Inside a flat vacuum body, a shaft turns half a turn and has to swing a drive pin round a radius of 88 mm. Design the arm between them.

The shaft enters through the front wall and ends in an 11 mm square, 9 mm long. The square's flat that faces away from the pin has an M4 thread, its middle 3.5 mm from the shaft's end. The pin has a 12 mm seat and carries a roller whose middle is 15.5 mm behind the arm's rear face. Between the front wall and the gate that passes behind there is 11.5 mm, and both need running clearance; only close round the shaft may the arm come nearer to the wall.

Torque reaches 27.8 N·m, and in a stall the roller pushes along the arm with 1 kN. For service the shaft is pulled out forwards while the arm stays behind. The fitter then reaches it only from the end opposite the pin, through an opening about 140 mm from the shaft. Bakes go to 150 °C.

The stall decides the thickness. The roller's 1 kN acts 19 mm from the arm's middle plane. Just below the pin the arm is 24 mm wide and 7 mm thick, which gives 19,000 / (24 × 7² / 6) = 97 MPa in bending, half the yield of 304. Seven millimetres also leaves about 4.5 mm of running room to share between wall and gate.

Round the shaft a 24 mm boss thickens the arm to 9 mm, so the whole square carries torque. The hub is 30 mm wide and tapers to a tip of 12 mm radius.

A 4.3 mm hole runs from the foot to the square. Its cross screw pulls the shaft's flat tight against the arm and is in line with the fitter's driver. Beside it, an M4 thread takes a rod that holds the arm while the shaft goes in or out. The arm is milled from plate and the square broached.

The part in CadQuery (millimetres):

```python
"""Lever."""

import cadquery as cq

LEVER_R = 88
LEVER_T = 7
LEVER_HUB = 15
LEVER_TIP = 12
LEVER_BOSS, LEVER_WASHER, ROD_X = (24, 9), (4.3, 7, 0.5), 10  # boss: diameter, length
PIN_SEAT = (12, LEVER_T)
SQUARE = 11
LEVER_TAP = (4, 7.5, 8.8)
CORE = {2: 1.6, 3: 2.5, 4: 3.3, 5: 4.2, 6: 5, 8: 6.8, 16: 14.5}  # tap drills


def tapped(wp, size, thread, drilled):
    """Feature: a blind tapped hole down from the current places."""
    core = wp.circle(CORE[size] / 2).extrude(-drilled, combine=False)
    return core.union(wp.circle(size / 2).extrude(-thread, combine=False))


def lever_outline():
    return (
        cq.Sketch()
        .segment((-LEVER_TIP, LEVER_R), (-LEVER_HUB, LEVER_HUB))
        .segment((-LEVER_HUB, -LEVER_HUB))
        .segment((LEVER_HUB, -LEVER_HUB))
        .segment((LEVER_HUB, LEVER_HUB))
        .segment((LEVER_TIP, LEVER_R))
        .arc((LEVER_TIP, LEVER_R), (0, LEVER_R + LEVER_TIP), (-LEVER_TIP, LEVER_R))
        .assemble()
        .vertices("not >Y")
        .fillet(2)
        .reset()
    )


p = (
    cq.Workplane("XY")
    .placeSketch(lever_outline())
    .extrude(LEVER_T)
    .union(cq.Workplane("XY").circle(LEVER_BOSS[0] / 2).extrude(LEVER_BOSS[1]))
    .cut(cq.Workplane("XY").rect(SQUARE, SQUARE).extrude(LEVER_BOSS[1]))
    .cut(cq.Workplane("XY").center(0, LEVER_R).circle(PIN_SEAT[0] / 2).extrude(LEVER_T))
)

end = cq.Workplane("XZ", origin=(0, -LEVER_HUB, LEVER_T / 2))
p = p.cut(end.circle(LEVER_WASHER[0] / 2).extrude(-LEVER_HUB, combine=False))

# for the rod by which the fitter holds the lever while the shaft goes in
rod = cq.Workplane("XZ", origin=(ROD_X, -LEVER_HUB, LEVER_T / 2))
p = p.cut(tapped(rod, *LEVER_TAP))

result = p
```
